- Joins the lid of a hand-held drill case to its box and stays in for the life of the case.
- Passes through five sheet-metal knuckles in line, bore 2.2 mm, 80 mm over the outermost faces.
- The lid turns 133° on it, by hand, several times a day.
- Worst load: about 50 N across it, when someone forces the open lid back.
- Goes in from one side once lid and box are held together; must not work out at either end.
- Room at the ends: a wall stands 1.7 mm from the pin's axis.
- Oily, sometimes damp workshop.
- Quantity: 50,000 a year.

Load hardly matters here: 50 N on a 2 mm wire is 50 / 3.14 = 16 MPa in shear, even on a single section. The diameter follows from the bore, with 0.2 mm of play before plating.

What matters is keeping the pin in. One end has a cold-formed head, 3 mm across and 0.8 mm thick, which clears the nearby wall by 0.2 mm. The other end goes in pointed, with a 0.5 mm chamfer to find each knuckle, and is then peened to a matching head. The length between heads is 80 mm, the same as the row of knuckles.

Peening calls for soft metal, so the wire is C10C cold-heading steel; hard wire could split at the edge. It is straightened, headed, pointed and cut, then zinc plated against damp.

CAD program (FreeCAD, mm):

```python
"""Hinge pin."""

import FreeCAD as App
import Part
from FreeCAD import Vector

PIN_D = 2
PIN_HEAD_D = 3
PIN_HEAD_H = 0.8
PIN_POINT = 0.5
KNUCKLE_L = 14
KNUCKLE_PITCH = 33
HINGE_L = 2 * KNUCKLE_PITCH + KNUCKLE_L
peened = True

X = Vector(1, 0, 0)


def pin_end(d, h):
    straight = h - PIN_POINT
    body = Part.makeCylinder(d / 2, straight, Vector(HINGE_L / 2, 0, 0), X)
    point = Part.makeCone(
        d / 2, d / 2 - PIN_POINT, PIN_POINT, Vector(HINGE_L / 2 + straight, 0, 0), X
    )
    return body.fuse(point)


head = pin_end(PIN_HEAD_D, PIN_HEAD_H)
pin = Part.makeCylinder(PIN_D / 2, HINGE_L, Vector(-HINGE_L / 2, 0, 0), X)
if peened:
    tail = head
else:
    tail = pin_end(PIN_D, PIN_HEAD_H * (PIN_HEAD_D / PIN_D) ** 2)
pin = pin.multiFuse([head, tail.mirror(Vector(0, 0, 0), X)]).removeSplitter()

result = pin
Part.show(result)
```
